This part leads water from a boat's bottom to its jet pump, and carries the pump's shaft. 200 a year; salt water and sand.

Datum: shaft axis; x aft from the thrust plate's rear face, y starboard, z up.
- Bottom: 2.3 mm skin, 18 degree V, keel at z -44. Intake 120 x 50 from x -22. M3 screws from below at x -33, 11, 63, 112, y ±46; for the grate at x -19, 41, 95, y ±33.
- Thrust plate: M4 at (±33, ±12), 3 mm dowels at (±33, 0). It pulls forward with up to 235 N.
- Two seals 16 x 7 with grease between, then a journal 14 x 10 ending at x 43; shaft 8, later 10.
- Pump ring, outside 52, from x 127, with end play.
- Transom's inner face: x 134, top leaning 7 degrees aft. Pump screws M4 at (±29, ±19); cooling water at (36, 0). The duct is glued to transom and bottom, which seals it.
- Servo plate: M3 at x 26 and 100, y -46, z 18.6.
- A 7 mm hose needs a tie point near x 67, y 36.

One body has to hold a curved passage, a shaft line and several mountings in register. A mould for it would need many cores, so at 200 a year I laser-sinter it in PA12.

The passage climbs at about 30 degrees and changes from a 50 mm wide slot to a 47 mm round, inside 3 mm walls. The shaft enters through a 24 mm boss that tapers into the stream. Seats for seals, journal and dowels are reamed in one jig, and the ring's socket is bored in line with them, because sintered holes aren't true enough for a fast shaft. The socket is 52.05 mm, with 1.2 mm of end play. The journal's seat has 0.05 mm for epoxy.

Two cheeks carry the thrust plate. Its 235 N pulls on four M4 inserts, 59 N each. The base is 3 mm thick and follows the V, with bosses for the M3 inserts. Posts for servo plate and hose grow from it.

The part in FreeCAD (millimetres):

```python
"""Intake duct. X runs aft from the boat's nose and Z up from its keel: the brief's datum lies at (1117, 0, 44)."""

import FreeCAD as App
import Part
from FreeCAD import Vector
from math import cos, radians, sin, sqrt, tan

LENGTH = 1270
BOW = 6  # the flange round the hull's rim starts this far aft of x = 0
STERN = BOW + LENGTH
SHEER = 133  # underside of the rim's flange
HULL_WALL, FLANGE = 2.3, 12
FLARE, DEADRISE = 7, 18  # topsides and transom; bottom, aft
KEEL_R = 14
JET_Z = 44
PASSAGE = [(1084, -30, -4, 50, 6), (1120, -30, 16, 50, 8), (1150, -28, 34, 50, 12), (1180, -20, 51, 50, 17), (1200, -9, 60, 50, 20), (1215, 2, 65, 49, 22), (1230, 14, 67.5, 48, 23), (1246, 20.5, 67.5, 47, 23)]  # x, floor, roof, width, corner
DUCT_WALL, DUCT_BASE, DUCT_X, DUCT_HALF, DUCT_FLANGE_X = 3, 3, 1077, 51, 1235
GRATE_SCREWS = [(x, side * 33) for x in (1098, 1158, 1212) for side in (-1, 1)]
DUCT_SCREWS = [(x, side * 46) for x in (1084, 1128, 1180, 1229) for side in (-1, 1)]
PUMP_SCREWS = [(side * 29, up * 19) for side in (-1, 1) for up in (-1, 1)]
PUMP_FLANGE_D = 64
PUMP_LUG_D = 12
RING_X = 1244
RING_D = 52
RING_SOCKET, RING_END_PLAY = RING_D + 0.05, 1.2  # the ring floats in the duct, so that the pump screws bear on the gasket alone
TAP_Y = 36
HOSE_POST, HOSE_POST_SIZE = (1184, 29), (9, 6, 76)  # the feed hose is tied to it
SHAFT_D = 8
SADDLE_X = 1131
SADDLE_D = 24
SEAL_D = 16
JOURNAL_X = 1150
JOURNAL_D = 14
JOURNAL_L = 10
GLUE_GAP = 0.05  # journals and dowels are bonded in with epoxy, as wet nylon swells and creeps
GREASE_X, GREASE_Z = (SADDLE_X + JOURNAL_X) / 2, JET_Z + 17
THRUST_X = 1111
THRUST_T = 6
THRUST_W = 78
THRUST_H = 36
THRUST_SCREWS = [(side * 33, up * 12) for side in (-1, 1) for up in (-1, 1)]
DOWELS = [(-33, 0), (33, 0)]
CHEEK_X, CHEEK_W = THRUST_X + THRUST_T, 12
HORN = 16
ARM = 28
ROD_Z = 86
SERVO_X, SERVO_Y = 1170, -HORN - ARM
SERVO_L = 40.4
SERVO_AXIS = 10.1
SERVO_MIDDLE = SERVO_L / 2 - SERVO_AXIS
BALL_W = 6
HORN_TOP = 17.4
SERVO_Z = ROD_Z - BALL_W / 2 - HORN_TOP
SERVO_PLATE, SERVO_POSTS = (86, 30, 3), [(-37, -2), (37, -2)]
AFT, DOWN = Vector(1, 0, 0), Vector(0, 0, -1)


def station(x, z=0):
    """The plane across the boat at x: its X is to starboard, its Y up, its Z aft."""
    return App.Placement(Vector(x, 0, z), App.Rotation(Vector(0, 1, 0), Vector(0, 0, 1), Vector(1, 0, 0)))


def bottom_z(y, depth=0):
    """Height of the flat of the aft bottom at y, depth inside the outer skin."""
    return KEEL_R - (KEEL_R - depth) / cos(radians(DEADRISE)) + abs(y) * tan(radians(DEADRISE))


def vee(x, length, depth=0, half=200):
    """All that lies above the aft V bottom for a length from x, depth inside the outer skin."""
    s, c = sin(radians(DEADRISE)), cos(radians(DEADRISE))
    r = KEEL_R - depth
    blend, edge = bottom_z(r * s, depth), bottom_z(half, depth)
    port, starboard = Vector(x, -r * s, blend), Vector(x, r * s, blend)
    keel = Part.Arc(port, Vector(x, 0, depth), starboard).toShape()
    sides = Part.makePolygon([starboard, Vector(x, half, edge), Vector(x, half, 400), Vector(x, -half, 400), Vector(x, -half, edge), port])
    return Part.Face(Part.Wire([keel] + sides.Edges)).extrude(Vector(length, 0, 0))


def bottom(x, y, depth):
    """The point depth inside the aft bottom's outer face there, and the direction into the boat."""
    inward = Vector(0, -y / abs(y) * sin(radians(DEADRISE)), cos(radians(DEADRISE)))
    return Vector(x, y, bottom_z(y)) + inward * depth, inward


def turned(*profile):
    """A round body on the jet's axis from its (radius, x) corners."""
    points = [Vector(x, r, JET_Z) for r, x in profile]
    return Part.Face(Part.makePolygon(points + points[:1])).revolve(Vector(0, 0, JET_Z), AFT, 360)


def jet_cylinder(radius, length, x, y=0, z=0):
    """A cylinder running aft from x, at y and z from the jet's axis."""
    return Part.makeCylinder(radius, length, Vector(x, y, JET_Z + z), AFT)


def rounded_rectangle(length, width, corner):
    x, y = length / 2, width / 2
    a, b = x - corner, y - corner
    m = corner * sqrt(0.5)
    return Part.Wire([curve.toShape() for curve in (
        Part.LineSegment(Vector(-x, b, 0), Vector(-x, -b, 0)),
        Part.Arc(Vector(-x, -b, 0), Vector(-a - m, -b - m, 0), Vector(-a, -y, 0)),
        Part.LineSegment(Vector(-a, -y, 0), Vector(a, -y, 0)),
        Part.Arc(Vector(a, -y, 0), Vector(a + m, -b - m, 0), Vector(x, -b, 0)),
        Part.LineSegment(Vector(x, -b, 0), Vector(x, b, 0)),
        Part.Arc(Vector(x, b, 0), Vector(a + m, b + m, 0), Vector(a, y, 0)),
        Part.LineSegment(Vector(a, y, 0), Vector(-a, y, 0)),
        Part.Arc(Vector(-a, y, 0), Vector(-a - m, b + m, 0), Vector(-x, b, 0)),
    )])


def rounded_plate(length, width, thickness, corner):
    return Part.Face(rounded_rectangle(length, width, corner)).extrude(Vector(0, 0, thickness))


def pump_flange(thickness, diameter=PUMP_FLANGE_D):
    """A round flange with a lug each side for two screws; the starboard one holds the cooling gallery."""
    y, z = PUMP_SCREWS[-1]
    return Part.makeCylinder(diameter / 2, thickness).multiFuse([
        rounded_plate(2 * y + PUMP_LUG_D, 2 * z + PUMP_LUG_D, thickness, PUMP_LUG_D / 2),
        Part.makeCylinder(PUMP_LUG_D / 2, thickness, Vector(TAP_Y, 0, 0)),
    ]).removeSplitter()


def passage(grow=0):
    sections = []
    for x, floor, roof, width, corner in PASSAGE:
        section = rounded_rectangle(width + 2 * grow, roof - floor + 2.3 * grow, corner + grow)
        section.Placement = station(x, (floor + roof) / 2)
        sections.append(section)
    return Part.makeLoft(sections, True, False, False, 8)


posts = [Vector(SERVO_X + SERVO_MIDDLE + x, SERVO_Y + y, SERVO_Z - SERVO_PLATE[2]) for x, y in SERVO_POSTS]

# the pump's flange ends at the inside of the transom
flange = pump_flange(30)
flange.Placement = station(DUCT_FLANGE_X, JET_Z)
transom = Part.makeBox(60, 200, 200, Vector(-HULL_WALL, -100, -100))
transom.Placement = App.Placement(Vector(STERN - FLANGE - (SHEER - JET_Z) * tan(radians(FLARE)), 0, JET_Z), App.Rotation(Vector(0, 1, 0), FLARE))
flange = flange.cut(transom)

base_length = DUCT_FLANGE_X + 3 - DUCT_X
base = vee(DUCT_X, base_length, 0, DUCT_HALF).cut(vee(DUCT_X, base_length, HULL_WALL + DUCT_BASE))

parts = [base, passage(DUCT_WALL)]
for side in (-1, 1):  # cheeks for the thrust plate
    y = side * (THRUST_W - CHEEK_W) / 2
    parts.append(Part.makeBox(SADDLE_X + 6 - CHEEK_X, CHEEK_W, JET_Z + THRUST_H / 2, Vector(CHEEK_X, y - CHEEK_W / 2, 0)))
# webs under the saddle
parts.append(Part.makeBox(6, THRUST_W, JET_Z + 6, Vector(SADDLE_X, -THRUST_W / 2, 0)))
parts.append(Part.makeBox(36, 8, JET_Z, Vector(SADDLE_X, -4, 0)))
parts += [Part.makeCylinder(5, SERVO_Z - 10, post, DOWN) for post in posts]
parts.append(rounded_plate(*HOSE_POST_SIZE, 2).translated(Vector(*HOSE_POST, 0)))
for x, y in GRATE_SCREWS + DUCT_SCREWS:
    point, inward = bottom(x, y, HULL_WALL + 1)
    parts.append(Part.makeCylinder(4.5, 9.5, point, inward))

duct = flange.multiFuse(parts)
duct = duct.common(vee(DUCT_X - 1, STERN - DUCT_X, HULL_WALL))

# the saddle runs through the passage's roof: each part has its seam on the side that the roof cuts off
saddle = turned((0, SADDLE_X), (SADDLE_D / 2, SADDLE_X), (SADDLE_D / 2, JOURNAL_X), (10, JOURNAL_X + 14), (6, JOURNAL_X + 36), (0, JOURNAL_X + 36))
dry_saddle = saddle.rotated(Vector(0, 0, JET_Z), AFT, -90)
wet_saddle = saddle.rotated(Vector(0, 0, JET_Z), AFT, 90).common(passage(DUCT_WALL / 3))
duct = duct.fuse(dry_saddle).cut(passage())
grease = Vector(GREASE_X, 0, GREASE_Z)
duct = duct.multiFuse([wet_saddle, Part.makeCylinder(4.5, 7, grease, DOWN)]).removeSplitter()

holes = [Part.makeCylinder(3.2 / 2, 11, grease, DOWN), Part.makeCylinder(4 / 2, 6.5, grease, DOWN)]
seal, journal, free = SEAL_D / 2, (JOURNAL_D + GLUE_GAP) / 2, SHAFT_D / 2 + 0.5
bores = [(seal + 0.5, SADDLE_X), (seal, SADDLE_X + 0.5), (seal, JOURNAL_X), (journal, JOURNAL_X), (journal, JOURNAL_X + JOURNAL_L), (free, JOURNAL_X + JOURNAL_L + 1.4), (free, JOURNAL_X + 40)]
holes.append(turned((0, SADDLE_X), *bores, (0, JOURNAL_X + 40)))
holes.append(jet_cylinder(RING_SOCKET / 2, 20, RING_X - RING_END_PLAY))
holes += [jet_cylinder(5 / 2, 20, DUCT_FLANGE_X + 2.5, y, z) for y, z in PUMP_SCREWS]
holes.append(jet_cylinder(6 / 2, 6.5, DUCT_FLANGE_X, TAP_Y))
holes.append(jet_cylinder(4.2 / 2, 20, DUCT_FLANGE_X, TAP_Y))
holes += [jet_cylinder(5 / 2, 10, CHEEK_X, y, z) for y, z in THRUST_SCREWS]
holes += [jet_cylinder((3 + GLUE_GAP) / 2, 7, CHEEK_X, y, z) for y, z in DOWELS]
for x, y in GRATE_SCREWS + DUCT_SCREWS:
    point, inward = bottom(x, y, HULL_WALL)
    holes.append(Part.makeCylinder(4 / 2, 8.5, point, inward))
holes += [Part.makeCylinder(4 / 2, 8.5, post, DOWN) for post in posts]
for hole in holes:
    duct = duct.cut(hole)

result = duct
Part.show(result)
```
